- Job: holds up one side of a robot's plastic base cover and of the sloping deck under it, when someone leans there. 100 a year.
- Datum: the top of a level shelf, below the robot's axis; the front is -y.
- Shelf: from y = -66 to 66, with M4 nuts at y = ±54, 11 to one side of the cover's bearing line.
- Cover: its ledge is 79.5 up, and needs support near both corners, out to y = ±158.
- Deck: its underside falls from 56.9 up at y = -95 to 28 at y = 98. It can be slotted.
- Back panel: its top edge is 49.5 up, from y = 120 to 132, and must be crossed.
- A cross piece, 2 thick, hooks in at y = -151, from 43.5 to 55.5 up.
- Load: 200 N down at y = -140.

The load stands far in front of the shelf, so I set a plate on edge, where it is stiff. Its top follows the deck's slope and carries it. At each end a finger rises through the deck to the cover's ledge.

From the end of its foot, at y = -62, the load has a lever of 78 mm: 15.6 N m. The plate is 48 deep there, so 2 mm of aluminium sees only 20 MPa. Lying flat, a strip of the same section would see 490, far beyond its yield. Toward the front the lower edge rises, since the moment fades.

Behind y = 118 the lower edge steps up to 50 above the shelf and passes 0.5 over the back panel. The cross piece's tab sits in a slot with 0.1 of play each way and keeps the plate upright.

The foot is folded from the same sheet, 124 long, with two screws from above. Laser-cutting gives the whole outline at once; the edges are brushed.

The part in FreeCAD (millimetres):

```python
"""Cover bearer. It stands on the shelf: its edge carries the deck, and its two fingers the cover's corners.
Here z counts from the top of the base cover, so the shelf's top is at z = -91.5; x counts from the middle of the plate."""

import math
import FreeCAD as App
import Part
from FreeCAD import Vector

SIDES = (1, -1)
SHEET = 1.5
CLEAR = {2: 2.2, 2.5: 2.9, 3: 3.4, 4: 4.5, 8: 9}  # clearance holes
COVER_LEDGE = 12
TRAY_FLOOR = -83.5
LEG_L = 8
FRONT_Y = -195
RIM_Z = -5
BACK_TOP = -42
SLOPE = 8.5
LID_DROP = 13
SHELF_Z = TRAY_FLOOR - LEG_L
BEARER_T = 2
BEARER_END = 158
BEARER_NOSE = -60
BEARER_FOOT = (19, 124)
BEARER_SCREWS = [(11, s * 54) for s in SIDES]
FRONT_FINGER = (-BEARER_END, -95)
REAR_FINGER = (98, 118)
CROSS_Y = -151
CROSS_TAB = (-48, -36)


def sin(angle):
    return math.sin(math.radians(angle))


def cos(angle):
    return math.cos(math.radians(angle))


def strip(thickness, start, corner, end):
    """The section of a bent sheet along its middle line, with an inside radius of one thickness."""
    a = (start - corner).normalize()
    b = (end - corner).normalize()
    middle = (a + b).normalize()
    centre = corner + (a + b) * (1.5 * thickness)
    inner, outer = thickness, 2 * thickness
    points = [start + b * (thickness / 2), centre - b * inner, centre - a * inner, end + a * (thickness / 2),
              end - a * (thickness / 2), centre - a * outer, centre - b * outer, start - b * (thickness / 2)]
    edges = [
        Part.makeLine(points[0], points[1]),
        Part.Arc(points[1], centre - middle * inner, points[2]).toShape(),
        Part.makeLine(points[2], points[3]),
        Part.makeLine(points[3], points[4]),
        Part.makeLine(points[4], points[5]),
        Part.Arc(points[5], centre - middle * outer, points[6]).toShape(),
        Part.makeLine(points[6], points[7]),
        Part.makeLine(points[7], points[0]),
    ]
    return Part.Face(Part.Wire(edges))


def holes(shape, diameter, places, depth=12):
    """Holes through a thin wall: along z at each place, half the depth to either side."""
    for place in places:
        shape = shape.cut(Part.makeCylinder(diameter / 2, depth, place - Vector(0, 0, depth / 2)))
    return shape


def deck_level(y, under=0.0):
    """The height of the sloping deck's top, or of a face that far under it."""
    return RIM_Z - ((y - FRONT_Y) * sin(SLOPE) + LID_DROP + under) / cos(SLOPE)


front, (neck, nape), foot, low = FRONT_FINGER[1], REAR_FINGER, SHELF_Z + BEARER_T / 2, SHELF_Z + 2 * BEARER_T
top, rim, (toe, length) = -COVER_LEDGE, BACK_TOP + 0.5, BEARER_FOOT

outline = [(-BEARER_END, top), (-BEARER_END, BEARER_NOSE), (-length / 2 - 4, low), (nape, low), (nape, rim), (BEARER_END, rim), (BEARER_END, top),
           (neck, top), (neck, deck_level(neck, SHEET)), (front, deck_level(front, SHEET)), (front, top)]
points = [Vector(-BEARER_T / 2, y, z) for y, z in outline]
piece = Part.Face(Part.makePolygon(points + points[:1])).extrude(Vector(BEARER_T, 0, 0))
# the corners across the plate, but for those of the front finger's inner side
corners = [e for e in piece.Edges if abs(e.CenterOfMass.x) < 0.01 and abs(e.CenterOfMass.y - front) > 0.01]
piece = piece.makeFillet(2, corners)

slot_w, slot_h = BEARER_T + 0.2, CROSS_TAB[1] - CROSS_TAB[0] + 0.2
piece = piece.cut(Part.makeBox(2 * BEARER_T, slot_w, slot_h,
                               Vector(-BEARER_T, CROSS_Y - slot_w / 2, sum(CROSS_TAB) / 2 - slot_h / 2)))

section = strip(BEARER_T, Vector(0, -length / 2, low + 4), Vector(0, -length / 2, foot), Vector(toe, -length / 2, foot))
piece = piece.fuse(section.extrude(Vector(0, length, 0))).removeSplitter()
piece = holes(piece, CLEAR[4], [Vector(x, y, foot) for x, y in BEARER_SCREWS])

result = piece
Part.show(result)
```
